A transport case hangs under a drone by a bar. The piece wanted here holds that bar on the case's lid. Sixty a year.

Datum: the middle of the lid's recess floor; x across, z up, in mm.

- The recess floor is flat over a width of 162. It has M6 inserts at x ±60, y ±56.
- The bar lies along x at z 32.6, in two flanged ball bearings, 19 outside and 5 wide. Their 21 mm flanges sit against outward faces at x ±70.
- Two hooks, 6.35 thick, reach under the bar at x ±41.4. They come down to z 3.6 and swing out rearward.
- Two guide funnels stand at y ±58, their seats at z 4, each with M4 screws at x ±27.
- Load: 1,700 N upward on the bar in a hard landing, half at each bearing.
- Rain and rough handling.

Both bearings must lie on one axis, so base and lugs are one piece, milled from 6061 plate. The seats are reamed in line through both lugs. A welded part would need the same machining after it had warped.

The base is 140 × 144 × 4 mm. The hooks come down to z 3.6, below its top, so each has a window 18 × 70 mm. A third window in the middle saves weight. Each lug is 9 mm thick, 30 mm wide and 45 mm high.

Each lug pulls 850 N between bolts 112 mm apart, which gives 425 × 41 = 17,400 N mm at the lug's edge. The 4 mm strip beside the window would see about 330 MPa and yield. A rib under each lug, 9 mm wide and 10 mm high, brings this down to about 100 MPa. Threads for the funnels are tapped into the base.

The model, in build123d:

```python
"""Case carrier."""

import math
from typing import NamedTuple
from build123d import *

PITCH = {3: 0.5, 4: 0.7, 5: 0.8, 6: 1, 8: 1.25}
CLEAR = {3: 3.4, 4: 4.5, 5: 5.5, 6: 6.6, 8: 9}
PLATE = 2.28
WASHER = (6.4, 12, 1.6)  # ISO 7089 M6


class Bore(NamedTuple):
    """A hole from a point along a direction. A blind tapped one is drilled three pitches deeper."""
    at: tuple
    along: tuple
    d: float
    depth: float
    tap: bool = False
    blind: bool = False
    ream: bool = False
    fine: float = 0


UP, DOWN = (0, 0, 1), (0, 0, -1)
WEST = (-1, 0, 0)


def corners(x, y):
    return [(x, -y), (x, y), (-x, y), (-x, -y)]


KEEL_Z = 692  # top of the drone's keel plate, above the ground
BELLY_POST = 40
ISOLATOR_H = 20
ISOLATOR_CUSHION = 8.5
BOX = 100
BOX_WALL = 4
ISOLATOR_Z = KEEL_Z - PLATE - BELLY_POST - WASHER[2] - ISOLATOR_H  # underside of the rubber isolators that carry the hooks' box
MOUNT_Z = ISOLATOR_Z + ISOLATOR_CUSHION
RELEASE_Z = MOUNT_Z - BOX / 2
HOOK_T = 6.35
HOOK_X = BOX / 2 - BOX_WALL - 1.4 - HOOK_T / 2
BAR_DROP = 88
LOCATORS = (-58, 58)
CASE_WELL = 466
CARRIER, CARRIER_BASE, CARRIER_H, CARRIER_LUG, CARRIER_BOLTS = (70, 72), 4, 45, (9, 30), corners(60, 56)
CARRIER_RIB_L, CARRIER_RIB_H = 96, 10  # a rib under each lug carries its load to the bolts
BAR_Z = RELEASE_Z - BAR_DROP - CASE_WELL
BAR_BEARING = (10, 19, 5)
FUNNEL_SCREWS = (-27, 27)
CARRIER_HOLES = [*(Bore((x, y, CARRIER_BASE), DOWN, CLEAR[6], CARRIER_BASE) for x, y in CARRIER_BOLTS),
                 *(Bore((x, y, CARRIER_BASE), DOWN, 4, CARRIER_BASE, tap=True) for y in LOCATORS for x in FUNNEL_SCREWS)]
CARRIER_SEATS = Bore((CARRIER[0], 0, BAR_Z), WEST, BAR_BEARING[1] - 0.01, 2 * CARRIER[0], ream=True)  # in line through both lugs


def outline(points, radius=0):
    """A face from its corners; a third number is that corner's radius."""
    if sum(a[0] * b[1] - b[0] * a[1] for a, b in zip(points, [*points[1:], points[0]])) < 0:
        points = points[::-1]
    face = Face(Wire.make_polygon([p[:2] for p in points]))
    radii = {p[:2]: p[2] if len(p) > 2 else radius for p in points}
    for r in set(radii.values()) - {0}:
        face = face.fillet_2d(r, [v for v in face.vertices() if any(q == r and math.dist(p, (v.X, v.Y)) < 1e-6 for p, q in radii.items())])
    return face


def section(points, radius=0):
    """Half of a round piece, from (radius, height) corners."""
    return Plane.XZ * outline(points, radius)


def drill(holes):
    """Holes of one size are cut together."""
    for size, hole in {hole[2:]: hole for hole in holes}.items():
        profile = [(hole.d / 2, -0.5), (hole.d / 2, hole.depth)]
        if hole.blind and hole.tap:
            profile += [((hole.d - PITCH[hole.d]) / 2, hole.depth + extra) for extra in (0, 3 * PITCH[hole.d])]
        point = profile[-1][1] + 0.6 * profile[-1][0] * hole.blind
        with Locations(*(Plane(other.at, z_dir=other.along) for other in holes if other[2:] == size)):
            add(Solid.revolve(section([(0, -0.5), *profile, (0, point)]), 360, Axis.Z), mode=Mode.SUBTRACT)


def carrier_faces():
    """The base, with a window under each hook, the two ribs that stand on it, and the lug on each rib."""
    with BuildSketch() as base:
        RectangleRounded(2 * CARRIER[0], 2 * CARRIER[1], 8)
        with Locations((-HOOK_X, 0), (HOOK_X, 0)):
            RectangleRounded(18, 70, 8.5, mode=Mode.SUBTRACT)
        RectangleRounded(44, 70, 8.5, mode=Mode.SUBTRACT)
    ribs, uprights = ([Pos(s * (CARRIER[0] - CARRIER_LUG[0] / 2), 0) * outline(corners(CARRIER_LUG[0] / 2, length / 2), 2) for s in (-1, 1)] for length in (CARRIER_RIB_L, CARRIER_LUG[1]))
    return base.face(), ribs, uprights


base, ribs, uprights = carrier_faces()
with BuildPart() as carrier:
    extrude(base, CARRIER_BASE, UP)
    for face in ribs:
        extrude(face, CARRIER_RIB_H)
    for face in uprights:
        extrude(face, CARRIER_H)
    drill([*CARRIER_HOLES, CARRIER_SEATS])

result = carrier.part
```
